Two 6204 ball bearings carry each driven wheel's shaft, and a spacer in the housing holds their outer rings 16 mm apart. During assembly the 20 mm shaft is pressed through both inner rings at once, against a tube under the far one, with a force of perhaps 2 kN, and none of that may pass through the balls. Design what stands between the inner rings. The corners at their 20 mm bore are rounded by 1 mm, so their flat faces reach from about 22 to about 28 mm diameter. The space is greased and sealed. Two to a robot makes 120 a year.

A plain sleeve, exactly as long as the outer spacer, takes the pressing force straight from one inner ring to the other. Its length of 16 mm is therefore the size that matters, and both faces have to be square.

The bore is 20.2 mm, so the sleeve slips over the shaft and doesn't add to the press fit. The outside is 26 mm, which keeps it on the inner rings' faces and off the seals and balls. Between the inner rings' rounded corners and its own bevels it still bears on 127 mm², so 2 kN gives 16 MPa, which is little for steel. Small bevels on the outer edges keep burrs away from the bearings.

I turn it from stainless hollow bar, which needs little boring and no plating that would change the length.

CAD program (CadQuery, mm):

```python
"""Wheel sleeve. Between the inner rings, so that the shaft is pressed in without loading the balls."""

import cadquery as cq

WHEEL_BEARING_X = (152, 182)

inside = 20.2
outside = 26
length = WHEEL_BEARING_X[1] - WHEEL_BEARING_X[0] - 14

sleeve = (
    cq.Workplane("XY")
    .circle(outside / 2)
    .extrude(length)
    .edges("%CIRCLE")
    .chamfer(0.3)
    .faces(">Z")
    .workplane()
    .hole(inside)
)

result = sleeve
```
